Inside a robot arm, the cable bundle has to be tied down on both sides of the shoulder joint, so that it flexes only in its loop between. The same piece should serve both places.

Each place has a flat seat with two M3 threads 9 apart. Datum: the line through those threads. The seat ends at an edge 5 from that line in one place and 11 in the other. The bundle, up to 17 across, runs past that edge into the opening, square to the seat, and is tied there. Cable ties are up to 5 wide. The pull is a few tens of newtons, many times a day. Wires must not chafe. 2,000 pieces a year.

The tie point lies behind the seat's edge, so the bracket is an L: a foot on the seat and a tongue that turns down past the edge, along the bundle. It is 2 mm S235, laser cut and bent, which is quick to make in these numbers.

The tongue's near face is 13 from the screw line. That clears the further edge, at 11, by 2, and the bend's inner radius of 2 fits in that gap. The nearer edge is then clear as well.

The tongue is 10 wide and reaches 18 behind the seat. Its last 3.5 widen to 14, so a tie can't slip off the end. The foot is 16 wide at the two 3.4 holes and narrows to the tongue's width before the bend.

All edges are tumbled before zinc plating, because wires lie against them.

CAD program (FreeCAD, mm):

```python
"""Axis bracket, drawn upside down: the foot's face at z = 2 lies on the seat, the screw heads bear on z = 0, and the tongue points up. The screw line is at x = 0, and the tongue on its -x side."""

import math
import FreeCAD as App
import Part
from FreeCAD import Vector


def ring(pcd, count, first=0.0, about=(0, 0)):
    """A bolt circle: count holes from the angle first, or holes at the angles listed."""
    angles = [first + 360 * k / count for k in range(count)] if isinstance(count, int) else count
    return [(about[0] + pcd / 2 * math.cos(math.radians(a)), about[1] + pcd / 2 * math.sin(math.radians(a))) for a in angles]


AXIS = (0, 0)
CLEAR = {2.5: 2.9, 3: 3.4, 4: 4.5, 5: 5.5, 6: 6.6, 10: 11}
AXIS_BRACKET = (2, 10, 15, 20, False)  # t, width, back, height, tee
BRACKET_PITCH, BRACKET_EDGE = 9, 4.5


def bracket_holes(place, angle):
    """The two screws of a cable bracket whose foot points along the angle."""
    return ring(BRACKET_PITCH, 2, angle + 90, place)


def block(low, high, t, r=0):
    """A plate between two corners, its corners rounded through the thickness t."""
    size = high - low
    plate = Part.makeBox(size.x, size.y, size.z, low)
    if r:
        plate = plate.makeFillet(r, [e for e in plate.Edges if abs(e.Length - t) < 1e-6])
    return plate


def cable_bracket(bracket):
    t, width, back, height, tee = bracket
    r = t
    half, tongue = width / 2 + 1.5 * t, width / 2
    shoulder = max(2 * t - back + 2, -12)
    bend = t + r - back

    foot = block(Vector(shoulder, -half, 0), Vector(BRACKET_EDGE, half, t), t, 2)
    foot = foot.fuse(block(Vector(bend, -tongue, 0), Vector(0, tongue, t), t))
    for x, y in bracket_holes(AXIS, 0):
        foot = foot.cut(Part.makeCylinder(CLEAR[3] / 2, t, Vector(x, y, 0)))

    profile = Part.Face(Part.makePolygon([
        Vector(bend, -tongue, 0),
        Vector(bend, tongue, 0),
        Vector(bend, tongue, t),
        Vector(bend, -tongue, t),
        Vector(bend, -tongue, 0),
    ]))
    corner = profile.revolve(Vector(bend, 0, t + r), Vector(0, 1, 0), 90)

    upright = block(Vector(-back, -tongue, t + r), Vector(t - back, tongue, height - 1), t)
    bottom, side = (height - 8, half + 2) if tee else (height - 3.5, tongue + 2)
    head = block(Vector(-back, -side, bottom), Vector(t - back, side, height), t, 1.5)

    return foot.multiFuse([corner, upright, head]).removeSplitter()


result = cable_bracket(AXIS_BRACKET)
Part.show(result)
```
